The middle body of a survey catamaran's underwater drive holds a 400 W motor and its planetary gear on the propeller axis, and passes 147 N of thrust to an upright 30 mm tube through which a 9 mm cable leaves. Along that axis from the tube's centreline, forward positive, it takes a 50 x 16 stator from -40, a 26 x 8 bearing with its fore face at -46, a 66 mm motor shield at -18 and a 66 mm ring gear at -57, the last two on three M3 screws at 29.5 radius. A nose (88 outside) joins at 40 and a tail (80 outside) at -98, each with a 66 mm spigot 22 long (67.9 across for the 9 mm next to the joint), an O-ring standing at 67.2 and four radial M3 screws 5.5 from the joint; a 5 mm fin sits below from -46 to 16, and 120 housings a year work in salt water.

Salt water, motor heat and a joint to the tube point to 6061 aluminium, turned from bar, welded and anodised. The body is 138 long and 88 across, and narrows aft to meet the tail.

An 11 mm web between motor and gear carries the bearing and the ring gear's screws. The wall is also 11 mm over the 66 bore. That allows a 5 mm deep socket for the tube and still leaves 6 mm beneath it, pierced by a 20 mm way for the cable. The fin sits in a slot 3 deep.

Welding pulls a bored part out of round, so the seats are bored to size afterwards.

At each end the bore opens to 68 for 9.5 mm, and the radial screw holes lie in this mouth. The O-ring, standing at 67.2, passes them without touching, then a 20° taper squeezes it into the 66 bore.

CAD program (FreeCAD, mm):

```python
"""Pod housing."""

import math
import FreeCAD as App
import Part
from FreeCAD import Vector


def tan(degrees):
    return math.tan(math.radians(degrees))


PLATE = 5
CLEAR = {3: 3.4, 4: 4.5, 5: 5.5, 6: 6.6, 8: 9, 10: 11}  # ISO 273 medium
PITCH = {3: 0.5, 4: 0.7, 5: 0.8, 6: 1, 8: 1.25, 10: 1.5}  # ISO 261 coarse
POD_R = 44
POD_BORE_R = 33
POD_FRONT = 40
POD_WAIST = -60
POD_BACK = -98
TAIL_ARC = 190
MOUTH_R, MOUTH_DEPTH, MOUTH_LEAD, BORING_STOCK = 34, 9.5, 20, 0.2  # the screw holes open into a wider mouth, which the O-ring passes without touching
POD_SCREW_IN, POD_SCREW_SINK, POD_SCREW_HEAD, POD_SCREW_ANGLES = 5.5, 0.6, 6.72, (45, 135, 225, 315)  # ISO 10642 M3
POD_TAP = (3, 8, 10)
SHIELD_X = -18
STATOR_X = -40
WEB_FRONT = -46
WEB_BACK = -57
STATOR = (50, 31, 16)
INNER_SCREW_R, INNER_SCREW_ANGLES = 29.5, (60, 180, 300)
MOTOR_BEARING = (10, 26, 8)
FIN_ROOT = (-46, 16)
FIN_SEAT = 3
TUBE_D = 30
TUBE_SEAT = 5
TUBE_PLAY = 0.1
CABLE_WAY_D = 20


def pod_radius(x):
    """The pod's outside radius at a station aft of its nose."""
    return POD_R - TAIL_ARC + math.sqrt(TAIL_ARC ** 2 - min(x - POD_WAIST, 0) ** 2)


LEAD_IN_R = MOUTH_R - BORING_STOCK
SEAL_DEPTH = MOUTH_DEPTH + (LEAD_IN_R - POD_BORE_R) / tan(MOUTH_LEAD)
MOTOR_SEAT_R, MOTOR_LIP_R = MOTOR_BEARING[1] / 2, 11
HOUSING_AFT_BORE = [(POD_BACK, MOUTH_R + 0.5), (POD_BACK + 0.5, MOUTH_R), (POD_BACK + MOUTH_DEPTH, MOUTH_R), (POD_BACK + MOUTH_DEPTH, LEAD_IN_R),
                    (POD_BACK + SEAL_DEPTH, POD_BORE_R), (WEB_BACK, POD_BORE_R)]
HOUSING_FORE_BORE = [(WEB_BACK, MOTOR_LIP_R), (WEB_FRONT - MOTOR_BEARING[2], MOTOR_LIP_R), (WEB_FRONT - MOTOR_BEARING[2], MOTOR_SEAT_R),
                     (WEB_FRONT - 0.5, MOTOR_SEAT_R), (WEB_FRONT, MOTOR_SEAT_R + 0.5), (WEB_FRONT, STATOR[0] / 2 - 1),
                     (STATOR_X, STATOR[0] / 2 - 1), (STATOR_X, STATOR[0] / 2), (SHIELD_X - 0.5, STATOR[0] / 2),
                     (SHIELD_X, STATOR[0] / 2 + 0.5), (SHIELD_X, POD_BORE_R), (POD_FRONT - SEAL_DEPTH, POD_BORE_R),
                     (POD_FRONT - MOUTH_DEPTH, LEAD_IN_R), (POD_FRONT - MOUTH_DEPTH, MOUTH_R), (POD_FRONT - 0.5, MOUTH_R), (POD_FRONT, MOUTH_R + 0.5)]
HOUSING_OUTSIDE = [(POD_FRONT, POD_R), (POD_WAIST, POD_R)]


def turned_housing():
    """Revolves the housing's outline of (x, radius) about X."""
    points = [(POD_BACK, pod_radius(POD_BACK))] + HOUSING_AFT_BORE + HOUSING_FORE_BORE + HOUSING_OUTSIDE
    points = [Vector(x, r, 0) for x, r in points]
    middle = (POD_BACK + POD_WAIST) / 2
    tail = Part.Arc(points[-1], Vector(middle, pod_radius(middle), 0), points[0]).toShape()
    outline = Part.Wire(Part.makePolygon(points).Edges + [tail])
    return Part.Face(outline).revolve(Vector(0, 0, 0), Vector(1, 0, 0), 360)


def drill(points):
    """Revolves an outline of (radius, z) about Z."""
    outline = Part.makePolygon([Vector(r, 0, z) for r, z in points + points[:1]])
    return Part.Face(outline).revolve(Vector(0, 0, 0), Vector(0, 0, 1), 360)


def tapped(size, thread, drilled):
    """A blind tapped hole down the z axis, with the tap drill's point."""
    core = (size - PITCH[size]) / 2
    return drill([(0, 1), (size / 2, 1), (size / 2, -thread), (core, -thread), (core, -drilled), (0, -drilled - core / tan(59))])


def countersunk(d, head, depth):
    """A 90 degree countersunk hole down the z axis, its head's diameter at z = 0."""
    return drill([(0, 2), (head / 2 + 2, 2), (d / 2, (d - head) / 2), (d / 2, 2 - depth), (0, 2 - depth)])


def around(angle, x, r):
    """A place at a radius from X, the angle counted from the top, with its z pointing outward."""
    turn = App.Placement(Vector(0, 0, 0), App.Rotation(Vector(1, 0, 0), angle))
    return turn * App.Placement(Vector(x, 0, r), App.Rotation())


FORWARD = App.Placement(Vector(0, 0, 0), App.Rotation(Vector(0, 1, 0), 90))
AFTWARD = App.Placement(Vector(0, 0, 0), App.Rotation(Vector(0, 1, 0), -90))
NOSE_SCREW_X, TAIL_SCREW_X = POD_FRONT - POD_SCREW_IN, POD_BACK + POD_SCREW_IN
POD_SCREWS = [around(a, x, pod_radius(x) - POD_SCREW_SINK) for x in (TAIL_SCREW_X, NOSE_SCREW_X) for a in POD_SCREW_ANGLES]


def fin_slot():
    r = (PLATE + 0.2) / 2
    back, front = FIN_ROOT[0] - 1 + r, FIN_ROOT[1] + 1 - r
    z = FIN_SEAT - POD_R
    outline = Part.Wire([
        Part.LineSegment(Vector(back, -r, z), Vector(front, -r, z)).toShape(),
        Part.Arc(Vector(front, -r, z), Vector(front + r, 0, z), Vector(front, r, z)).toShape(),
        Part.LineSegment(Vector(front, r, z), Vector(back, r, z)).toShape(),
        Part.Arc(Vector(back, r, z), Vector(back - r, 0, z), Vector(back, -r, z)).toShape(),
    ])
    return Part.Face(outline).extrude(Vector(0, 0, -FIN_SEAT - 1))


housing = turned_housing()
housing = housing.cut(Part.makeCylinder((TUBE_D + TUBE_PLAY) / 2, TUBE_SEAT + 1, Vector(0, 0, POD_R - TUBE_SEAT)))
housing = housing.cut(Part.makeCylinder(CABLE_WAY_D / 2, POD_R / 2 + 1, Vector(0, 0, POD_R / 2)))
housing = housing.cut(fin_slot())
for angle in INNER_SCREW_ANGLES:
    for place in (around(angle, SHIELD_X, INNER_SCREW_R) * FORWARD, around(angle, WEB_BACK, INNER_SCREW_R) * AFTWARD):
        housing = housing.cut(tapped(*POD_TAP).transformed(place.toMatrix()))
for place in POD_SCREWS:
    housing = housing.cut(countersunk(CLEAR[3], POD_SCREW_HEAD, 15).transformed(place.toMatrix()))

result = housing
Part.show(result)
```
